Here is the first reduction in a pool robot's track drive. A motor pinion of 23 teeth, module 2 and 8 mm wide, turns at 200 rpm, 78 mm from your axis. The inner face of its teeth is the datum, and depths run outboard.

Your part turns a hollow shaft on the same axis. The shaft has a hexagon socket: 10.15 mm across flats at its floor, 21 mm from the datum, and 10.4 mm at its mouth, at depth 8.3. A 4.7 mm hole through the floor gives access for a 4.2 mm screw from outside. The shaft's bush ends at depth 8.5, with an end face about 22 mm across, and takes end thrust.

Rated torque on your part is 0.96 N m, twice that at peak, in both directions. It runs in pool water without grease. We build 40,000 a year.

At module 2 a distance of 78 mm leaves 55 teeth, which brings the shaft to 84 rpm. The rated tooth force is only 960 / 55 = 17 N, so 8 mm of width is ample in acetal, and acetal needs no grease.

Gear and drive peg are one moulding, which saves a joint. The peg is a hexagon 13 mm long and 10.2 mm across flats at its root. It narrows with the socket and keeps about 0.2 mm of clearance. At 0.96 N m its root sees roughly 5 MPa of shear, and 10 MPa at peak.

A cored hole in the peg takes the screw, which ties gear and shaft together. The hub, 23 mm across, meets the end of the bush.

The hub is hollowed by 5 mm from behind, and pockets leave a 2.8 mm web with six ribs. Even walls keep the large toothed rim round as it cools.

The model, in CadQuery:

```python
"""Gear."""

import math
import cadquery as cq

SLIGHT = 0.6
PILOT = {2.9: 2.3, 3.5: 2.8, 4.2: 3.3}  # cored holes for thread-forming screws
JOURNAL_D = 18
HEX_AF = 10
PEG_L = 13
MODULE = 2
GEAR_W = 8
GEAR_TEETH = 55


def tan(degrees):
    return math.tan(math.radians(degrees))


def polar(r, degrees):
    return r * math.cos(math.radians(degrees)), r * math.sin(math.radians(degrees))


def rod(at, way, d, length, draft=0.0):
    """A boss, pin or hole: d at its start, narrowing by the draft."""
    return cq.Solid.makeCone(d / 2, d / 2 - length * tan(draft), length, cq.Vector(*at), cq.Vector(*way))


def pilot(at, way, screw, depth):
    """The cored hole for a thread-forming screw."""
    return rod(at, way, PILOT[screw] + 0.1, depth, SLIGHT)


def hexagon(across, z0, z1, draft):
    return (
        cq.Workplane("XY", origin=(0, 0, z0))
        .polygon(6, 2 * across / math.sqrt(3))
        .extrude(z1 - z0, taper=draft)
    )


def spur_outline(teeth):
    """Involute teeth of 20 degrees with 0.4 of backlash a pair; the first tooth lies on x."""
    pitch = MODULE * teeth / 2
    base, root, tip = pitch * math.cos(math.radians(20)), pitch - 1.25 * MODULE, pitch + MODULE

    def unwound(r):
        a = math.acos(min(base / r, 1))
        return math.tan(a) - a

    def half(r):
        return math.degrees((math.pi * MODULE / 2 - 0.2) / (2 * pitch) + unwound(pitch) - unwound(r))

    def at(r, side, n):
        return polar(r, 360 * n / teeth + side * half(r))

    outline = cq.Workplane("XY").moveTo(*at(root, -1, 0))
    for k in range(teeth):
        outline = (
            outline.threePointArc(at(pitch, -1, k), at(tip, -1, k))
            .lineTo(*at(tip, 1, k))
            .threePointArc(at(pitch, 1, k), at(root, 1, k))
            .lineTo(*at(root, -1, (k + 1) % teeth))
        )
    return outline.close()


def rim_inside(teeth):
    return MODULE * (teeth / 2 - 1.25) - 2.6


def spur_wheel(teeth, hub_d):
    """Toothed rim, web in the middle, and ribs."""
    inner = rim_inside(teeth)
    sectors = (
        cq.Sketch()
        .circle(inner)
        .circle(hub_d / 2, mode="s")
        .parray(inner / 2, 0, 360, 6)
        .rect(inner + 1, 1.6, mode="s")
    )
    pockets = cq.Workplane("XY").placeSketch(sectors).extrude(2.6, taper=2)
    return (
        spur_outline(teeth)
        .extrude(GEAR_W)
        .cut(pockets)
        .cut(pockets.mirror("XY", (0, 0, GEAR_W / 2)))
    )


def make_gear():
    """Its peg turns the hollow shaft, and its hub bears on the end of the bush."""
    return (
        spur_wheel(GEAR_TEETH, JOURNAL_D + 5)
        .cut(cq.Workplane(obj=rod((0, 0, 0), (0, 0, 1), JOURNAL_D, GEAR_W - 3, 2)))
        .union(hexagon(HEX_AF + 0.2, GEAR_W, GEAR_W + PEG_L, SLIGHT))
        .cut(cq.Workplane(obj=pilot((0, 0, GEAR_W + PEG_L), (0, 0, -1), 4.2, 20)))
    )


result = make_gear()
```
